- Carriage that pulls a roughness tester's sprung detector 21 mm.
- Datum: front stop x = 0; main shaft's axis y = z = 0.
- Rear stop: x = 91. Steel shafts, 2.97 mm: main, and a second at y = 14.6 against roll.
- Bolted on at x = 62–70, y = 3.7–10.9: below, the detector's 0.15 mm leaf, then a flat shoe under the second shaft; above, a leaf that starts at y = 3.1, with a 0.5 mm pad over that shaft. The detector's leaf needs an aligning edge at y = 3.7.
- Detector housing: side at y = 2.7. Two prongs, x = 56.6–59, 1.8 mm apart about z = 1.2, need a roll stop. Underside z = -3.7; needs a rest at x = 33–38.
- Drive: 2 mm cross pin at x = 6, z = 10.5; 28 N.
- Switch pin: 1 mm, upright, (60.5, 0.2).
- Case: y = -2.8, z = -5.45. Switches above x = 56: z = 10.1.
- Greased; 10,000 yearly.

The stops are 91 mm apart and the travel is 21, so the slide is 70 mm long. A bore at each end, 8 and 10 mm long, uses all of that length against tilting. A window between them keeps the middle off the shaft and leaves less to hone.

Phosphor bronze runs well on greased steel. Investment casting gives web, tower, mount, fin and ledge in one piece; only the working faces and holes are machined.

The web is 4.6 mm wide, between case and housing. It clears them by 0.5 and 0.4 mm, and leaves 0.8 mm beside the bore.

The mount's faces are milled 3.35 mm apart: 3.0 for the second shaft with its play, plus the 0.5 pad, less the 0.15 leaf. So shoe and leaves can all lie flat. A shoulder left by the milling aligns the detector's leaf.

A 1.4 mm fin lies between the prongs with 0.2 mm on each side. The ledge lies 0.3 mm under the housing and 0.55 above the case. The tower grips the cross pin in a 1.98 mm hole.

CAD program (OpenSCAD, mm):

```openscad
// Slide. Here the front stop is at x = 12, and the main shaft's axis at y = -7.3, z = 7.5; the axes point as in the brief.

$fn = 96;
eps = 0.01;

GAP = 0.1;  // the upper milled face runs twice this past its leaf's edge
SHAFT_D = 3;
SHAFT_Y = 7.3;
SHAFT_Z = 7.5;
SLIDE_X = [12, 82];
SLIDE_W = 4.6;
SLIDE_Z = [3.5, 16];
SLIDE_STOCK = 0.4;
SLIDE_BOSSES = [8, 10];
SLIDE_WINDOW_H = 4.6;
TOWER_X = 22;
TOWER_Z = 20.5;
MOUNT_X = 74;
MOUNT_HALF = 3.6;
MOUNT_ROOT = -4.2;
BOLT_D = 1.6;
LOWER_BOLTS = [[76, 1.6], [80, -1.1]];
UPPER_BOLTS = [[76, -1.8], [80, 1.6]];
FIN_X = 69;
FIN_Z = [8, 9.4];
// the slide's ledge, on which the housing lies when the detector is out
REST_X = [45, 50];
REST_Y = [-8.6, 1];
REST_T = 0.9;
SKID_LEAF_T = 0.15;
SLIDE_PAD_T = 0.5;
FEED_Z = 18;
NUT_X = 18;
LINK_D = 2;
LINK_FIT = 0.02;
SWITCH_PIN_AT = [72.5, -7.1];
SWITCH_PIN_HOLE = 1.05;
SWITCH_PIN_SINK = 2.7;
MOUNT_Z = [SHAFT_Z - SHAFT_D / 2 + SKID_LEAF_T, SHAFT_Z + SHAFT_D / 2 + SLIDE_PAD_T];
MOUNT_EDGES = [-MOUNT_HALF, MOUNT_ROOT - 2 * GAP];

function span(middle, size) = [middle - size / 2, middle + size / 2];

function toward(a, b) = (b - a) / norm(b - a);

// The arc of radius r in a square corner at p, whose sides run along u and w
function arc(p, u, w, r) =
    let (steps = ceil($fn / 4))
    [for (i = [0:steps]) let (t = 90 * i / steps) p + r * (u * (1 - sin(t)) + w * (1 - cos(t)))];

// A square-cornered outline through points [u, v], or [u, v, corner radius]
module outline(points) {
    n = len(points);
    xy = [for (p = points) [p[0], p[1]]];
    polygon([
        for (i = [0:n - 1])
            each len(points[i]) > 2
                ? arc(xy[i], toward(xy[i], xy[(i + n - 1) % n]), toward(xy[i], xy[(i + 1) % n]), points[i][2])
                : [xy[i]]
    ]);
}

module block(x, y, z) {
    translate([x[0], y[0], z[0]])
        cube([x[1] - x[0], y[1] - y[0], z[1] - z[0]]);
}

// An outline (y, z), extruded from x[0] to x[1]
module run_x(x) {
    translate([x[0], 0, 0])
        rotate([90, 0, 90])
            linear_extrude(x[1] - x[0])
                children();
}

// An outline (x, z), extruded from y[0] to y[1]
module run_y(y) {
    translate([0, y[1], 0])
        rotate([90, 0, 0])
            linear_extrude(y[1] - y[0])
                children();
}

// Round holes at places (x, y), of diameter d
module posts(places, d, z) {
    for (p = places)
        translate([p[0], p[1], z[0]])
            cylinder(h = z[1] - z[0], d = d);
}

// A web with a boss at each end of its window, the link rod's tower, the housing's rest,
// and the mount with its fin; stock stands under the rest and on the mount's two faces.
module slide_casting() {
    front = SLIDE_X[0];
    rear = SLIDE_X[1];
    bottom = SLIDE_Z[0];
    top = SLIDE_Z[1];
    y = span(-SHAFT_Y, SLIDE_W);
    window = [front + SLIDE_BOSSES[0], rear - SLIDE_BOSSES[1]];
    window_z = span(SHAFT_Z, SLIDE_WINDOW_H);
    low = MOUNT_Z[0] - SLIDE_STOCK;
    high = MOUNT_Z[1] + SLIDE_STOCK;
    rest_low = bottom - REST_T - SLIDE_STOCK;

    run_y(y) difference() {
        outline([
            [front, bottom, 0.8], [rear, bottom, 0.8], [rear, top],
            [TOWER_X, top, 2], [TOWER_X, TOWER_Z, 1], [front, TOWER_Z, 1]
        ]);
        outline([
            [window[0], window_z[0], 2], [window[1], window_z[0], 2],
            [window[1], window_z[1], 2], [window[0], window_z[1], 2]
        ]);
    }

    // Mount
    run_x([MOUNT_X, rear]) outline([
        [y[1] - 1, low - 1], [y[1], low - 1], [y[1], low, 0.5], [MOUNT_HALF, low],
        [MOUNT_HALF, high], [y[1], high, 0.5], [y[1], high + 1], [y[1] - 1, high + 1]
    ]);

    // Fin
    block([FIN_X, MOUNT_X + eps], [y[1], MOUNT_HALF], FIN_Z);

    // Rest, rooted in the web
    run_x(REST_X) polygon([
        [REST_Y[0], rest_low], [REST_Y[1], rest_low], [REST_Y[1], bottom],
        [y[1], bottom], [y[1], bottom + 1], [REST_Y[0], bottom + 1]
    ]);
}

difference() {
    slide_casting();

    // The mount is milled on both faces; underneath, a shoulder is left for the skid leaf's edge
    block([MOUNT_X - eps, SLIDE_X[1] + eps], [MOUNT_EDGES[0], MOUNT_HALF + eps], [MOUNT_Z[0] - 1, MOUNT_Z[0]]);
    block([MOUNT_X - eps, SLIDE_X[1] + eps], [MOUNT_EDGES[1], MOUNT_HALF + eps], [MOUNT_Z[1], MOUNT_Z[1] + 1]);

    // and the rest, to run clear of the case
    block([REST_X[0] - eps, REST_X[1] + eps], [REST_Y[0] - eps, REST_Y[1] + eps], [0, SLIDE_Z[0] - REST_T]);

    // Shaft
    translate([SLIDE_X[0] - eps, -SHAFT_Y, SHAFT_Z])
        rotate([0, 90, 0])
            cylinder(h = SLIDE_X[1] - SLIDE_X[0] + 2 * eps, d = SHAFT_D);

    // Link rod
    translate([NUT_X, 0, FEED_Z])
        rotate([90, 0, 0])
            cylinder(h = 12, d = LINK_D - LINK_FIT);

    posts(concat(LOWER_BOLTS, UPPER_BOLTS), BOLT_D, [MOUNT_Z[0] - eps, MOUNT_Z[1] + eps]);
    posts([SWITCH_PIN_AT], SWITCH_PIN_HOLE, [SLIDE_Z[1] - SWITCH_PIN_SINK, SLIDE_Z[1] + eps]);
}
```
